After winding, each slot of a servo motor's stator holds halves of two coils that belong to different phases. This part closes the slot's mouth and keeps them apart.
- Datum: the motor's axis; distances run along the centre line of either tooth beside the slot. The teeth are 30° apart and 5.6 mm wide.
- Slot liner: film lips under the teeth's tips, inner face at 23.75 mm, reaching 2.4 mm out from each tooth's flank.
- Coils: from 24.65 to 34.25 mm, with a lane of 1.7 mm between them.
- Length: the stack is 100 mm and the coils stand 6.5 mm out at each end.
- It slides in from one end; resin is poured afterwards.
- 325 V supply, about 130 °C.
- 48,000 a year.

A flat strip would close the mouth but leave the two phases facing each other across a bare lane. A T does both jobs in one piece.

The wings are 0.8 mm thick and fill the space between the liner's lips and the coils with 0.1 mm to spare. They lap the lips by 1.8 mm each side, so there is no straight path from wire to iron. The web stands between the coils almost to their outer edge. It is 0.8 mm thick at its tip and 1.0 mm at its root, leaving about 0.4 mm each side for sliding in and for resin.

At 113 mm it ends level with the coil ends, so the phases stay parted there too. Walls this thin and long need a resin that flows well and stands the heat, so it is moulded in glass-filled PPS. The mould parts at the edges of the wings, and the web's taper lets it out of the core.

CAD program (build123d, mm):

```python
"""Slot wedge. It is widest and longest at the edges of its wings, where the mould parts."""

import math
from build123d import *

DRAFT = 2
WALL_DRAFT = 0.6
SHEET_T = 0.5
SHEETS = 200
CORE_L = SHEETS * SHEET_T
TEETH = 12
TOOTH_W = 5.6
TIP_R = 23.5
YOKE_R = 34.5
TOOTH_PITCH = 360 / TEETH
LINER_T = 0.25
LINER_LIP = 2.4
WEDGE_T, WEDGE_LAP, WEDGE_WEB, WEDGE_PLAY = 0.8, 1.8, 0.8, 0.1  # its wings lap the liner's lips, and its web parts the two phases of a slot
WEDGE_ROOT_R = 0.4
COIL_END_H = 6.5


def tan(degrees):
    return math.tan(math.radians(degrees))


def polar(r, degrees):
    return r * math.cos(math.radians(degrees)), r * math.sin(math.radians(degrees))


def at_points(sketch, points):
    return [v for v in sketch.vertices() if any(math.dist((v.X, v.Y), p) < 0.01 for p in points)]


def beside_tooth(across, along):
    """A point of the slot that lies on +Y, given across and along the tooth on its +X side."""
    c, s = polar(1, TOOTH_PITCH / 2)
    return along * s - across * c, along * c + across * s


def both_sides(half):
    """An outline from its +X half, whose last point lies on the Y axis."""
    return half + [(-x, y) for x, y in reversed(half[:-1])]


WEDGE_L = CORE_L + 2 * COIL_END_H
COIL_RADII = (TIP_R + LINER_T + WEDGE_T + WEDGE_PLAY, YOKE_R - LINER_T)


def wedge_outline():
    """A T in the slot that lies on +Y."""
    c, s = polar(1, TOOTH_PITCH / 2)
    tip, under, web = TOOTH_W / 2 + LINER_LIP - WEDGE_LAP, TIP_R + LINER_T, WEDGE_WEB / 2
    foot = web + (COIL_RADII[1] - COIL_RADII[0]) / c * tan(WALL_DRAFT)
    root, top = [(along - half * s) / c for along, half in ((under + WEDGE_T, foot), (COIL_RADII[1] - WEDGE_PLAY, web))]
    return both_sides([(web, top), (foot, root), beside_tooth(tip, under + WEDGE_T), beside_tooth(tip, under), (0, under / c)])


outline = wedge_outline()
top, parting, bottom = [outline[k][1] for k in (0, 2, 3)]
with BuildPart() as wedge:
    with BuildSketch() as section:
        Polygon(*reversed(outline), align=None)
        fillet(at_points(section, [outline[1], outline[-2]]), WEDGE_ROOT_R)
    extrude(amount=WEDGE_L)
    with BuildSketch(Plane.YZ):
        end = [(y, abs(y - parting) * tan(DRAFT)) for y in (bottom - 1, parting, top + 1)]
        Polygon(*end, *[(y, WEDGE_L - z) for y, z in reversed(end)], align=None)
    extrude(amount=TOOTH_W, both=True, mode=Mode.INTERSECT)

result = wedge.part
```
